A NEMA 17 motor with a lead screw drives the head of a pipetting robot up and down, and this part holds it at the top of an upright plate. The plate is 9 mm thick and 78 mm deep. The screw's axis runs 24 mm from the plate's left face and 18 mm behind its rear edge, and the motor stands with its face level with the plate's top. At the top of travel the nut's 10.2 mm sleeve comes to 15 mm below that face, and its flange screws to 26.5 mm. Seating tips pushes the motor up with 160 N. A motor cover fastens 23 mm behind the axis, a cable guide 89 mm in front of it, and a drag-chain bracket on top near the front. 300 are made yearly.

The motor hangs beside and behind its support, so the 160 N tries to prise the part off the plate. Two M5 threads in its side, 44 mm apart, hold it. They sit at mid-height, 9.5 mm from the edge it would tip about: 160 × 24 / 9.5 = 404 N, or about 200 N a screw. A thin shelf would shorten that 9.5 mm and raise the force, so the block is 19 mm thick. It still ends 7.5 mm above the nut's flange screws.

The 22.2 mm bore centres the motor and goes right through, because the nut's sleeve rises 4 mm into it. Counterbores from below leave 8.5 mm under the motor screws' heads, so that M3 × 12 screws reach 3.5 mm into the motor.

At 112 mm long, the block runs forward along the plate and offers threads for the cable guide and chain bracket, with two more at the rear for the cover. It is milled from aluminium 6061.

The part in CadQuery (millimetres):

```python
"""Z cap."""

import cadquery as cq

PITCH = {3: 0.5, 5: 0.8}
CLEAR = {3: 3.4}
COUNTERBORE = {3: 6.5}
NEMA17_HOLES = 31
NEMA17_PILOT = 22
SKIN = 1.52

# The origin is the middle of the cap's underside.
WIDE, LONG, HIGH = 48, 112, 19
Z_MOTOR = (0, 33, 0)


def tapped(heads, d, length):
    """Threads go 1.5 pitches past the screws' tips and their core holes as far again."""
    pitch = PITCH[d]
    thread = heads.circle(d / 2).extrude(-(length + 1.5 * pitch))
    core = heads.circle((d - pitch) / 2).extrude(-(length + 3 * pitch))
    return thread.union(core)


# Each workplane lies where the screws' heads bear, and faces away from their shanks.
Z_CAP_SCREWS = cq.Workplane("YZ", origin=(WIDE / 2 + 9, 0, HIGH / 2)).pushPoints([(-36, 0), (8, 0)])
HOOD_SCREWS = cq.Workplane("ZX", origin=(0, LONG / 2 + SKIN, HIGH / 2 - 2)).pushPoints([(0, -7), (0, 7)])
Y_LUG_SCREWS = cq.Workplane("XY", origin=(0, -47, HIGH + SKIN)).pushPoints([(-18, 0), (-8, 0)])
CABLE_CLAMP_SCREWS = cq.Workplane("XZ", origin=(-4, -LONG / 2 - 5, 8)).pushPoints([(-11, 0), (11, 0)])

cap = (
    cq.Workplane("XY")
    .box(WIDE, LONG, HIGH, centered=(True, True, False))
    .faces(">Z")
    .workplane(origin=Z_MOTOR)
    .hole(NEMA17_PILOT + 0.2)
    .faces("<Z")
    .workplane(origin=Z_MOTOR)
    .rarray(NEMA17_HOLES, NEMA17_HOLES, 2, 2)
    .cboreHole(CLEAR[3], COUNTERBORE[3], HIGH - 8.5)
)

result = (
    cap.cut(tapped(Z_CAP_SCREWS, 5, 20))
    .cut(tapped(HOOD_SCREWS, 3, 8))
    .cut(tapped(Y_LUG_SCREWS, 3, 6))
    .cut(tapped(CABLE_CLAMP_SCREWS, 5, 12))
)
```
